We need a lid for the belt room at the back of a robot's elbow. It also holds a fixed cable guide tube.

Datum: the forearm's roll axis on the housing's flat rear face, y sideways, z up. The face is a 148 mm round joined to a box that runs out to y 142, about 57 above and below the axis. It has M4 threads at (0, ±67), (−58, ±33.5), (72, ±50) and (135, ±30).

The tube, 53 across and 220 long, passes through on the axis. Its 79 mm flange sits outside on three M4 on a 67 circle, the first straight up. A cable clip needs an M4 at (99, −22). Shafts and screw heads inside stop 3 mm short of the face.

Leads run close behind, so nothing sharp, please. Dust and weld spatter; 400 a year.

Nothing inside reaches the housing's face, so the cover can be a flat plate with no recess. I laser cut the outline from 9.53 mm 6061-T6, then mill the holes and the edge in one set-up.

The thickness does two jobs. Counterbores leave 5 mm under each M4 head and sink the 4 mm head half a millimetre below the flat. The tube flange and the clip get full M4 threads in the plate itself, so they need no nuts in the belt room.

The hole for the tube is 54, half a millimetre clear all round, because the flange screws place the tube.

The outline follows the round barrel and narrows to 108 over the box. Its outer edge is rounded to 1.5 mm all round, which leaves every counterbore in the flat; the nearest, at (72, ±50), come within 1.7 mm of the edge. A softer 6 mm would cut into them: their outer rims would drop 1.8 mm into sharp 45° lips, and the screw heads would stand 1.2 mm above them. It is painted with the arm.

The part in CadQuery (millimetres):

```python
"""Rear cover. x is the brief's y and y is its z, from an origin 210 below the roll axis; z runs outward from the housing's face."""

import math
import cadquery as cq

ELBOW_Z = 210  # from the origin up to the forearm's roll axis
CLEAR = {3: 3.4, 4: 4.5, 5: 5.5, 6: 6.6, 8: 9, 10: 11, 12: 13.5, 16: 18}
WRIST_CLIP = {"d": 13, "wall": 2.3, "screw": 4}


def polar(r, angle, centre=(0, 0)):
    return centre[0] + r * math.cos(math.radians(angle)), centre[1] + r * math.sin(math.radians(angle))


def circle(pcd, count, start=0, centre=(0, 0)):
    """A bolt circle."""
    return [polar(pcd / 2, start + 360 * k / count, centre) for k in range(count)]


def clip_rise(clip):
    """From the face that a clip is screwed to, to the middle of its bundle."""
    return clip["d"] / 2 + clip["wall"]


def clip_reach(clip):
    """From the middle of the bundle to the screw."""
    return clip_rise(clip) + clip["screw"]


J4_AT = (0, ELBOW_Z)
BULGE_Y = 142
REAR_OUTLINE = [(-74, ELBOW_Z - 74, 73), (28, ELBOW_Z - 74, 60), (62, ELBOW_Z - 56, 40), (BULGE_Y - 1, ELBOW_Z - 54, 18),
                (BULGE_Y - 1, ELBOW_Z + 54, 18), (62, ELBOW_Z + 56, 40), (28, ELBOW_Z + 74, 60), (-74, ELBOW_Z + 74, 73)]
REAR_SCREWS = [*(polar(67, a, J4_AT) for a in (90, 150, 210, 270)), (72, ELBOW_Z - 50), (72, ELBOW_Z + 50), (135, ELBOW_Z - 30), (135, ELBOW_Z + 30)]

GUIDE_D = 53
GUIDE_SCREWS = circle(67, 3, 90, J4_AT)
REAR_COVER_T = 9.53
REAR_COVER_EDGE, REAR_COVER_SEAT = 1.5, 5  # the rounding ends short of the counterbores
REAR_CLIP_AT = (112, ELBOW_Z - 22)  # of the wrist leads
REAR_CLIP_SCREW = (REAR_CLIP_AT[0] - clip_reach(WRIST_CLIP), REAR_CLIP_AT[1])

cover = cq.Workplane("XY").polyline([(x, y) for x, y, r in REAR_OUTLINE]).close().extrude(REAR_COVER_T)
for x, y, r in REAR_OUTLINE:
    cover = cover.edges("|Z").edges(cq.selectors.NearestToPointSelector((x, y, REAR_COVER_T / 2))).fillet(r)
cover = cover.faces(">Z").edges().fillet(REAR_COVER_EDGE)

# bore for the guide
cover = cover.faces(">Z").workplane(origin=(0, 0, 0)).pushPoints([J4_AT]).hole(GUIDE_D + 1)

# screws and their heads
cover = (
    cover.faces(">Z").workplane(origin=(0, 0, 0))
    .pushPoints(REAR_SCREWS)
    .cboreHole(CLEAR[4], 8, REAR_COVER_T - REAR_COVER_SEAT)
)

# screws of guide flange and clip, threads right through
cover = cover.faces(">Z").workplane(origin=(0, 0, 0)).pushPoints([*GUIDE_SCREWS, REAR_CLIP_SCREW]).hole(4)

result = cover
```
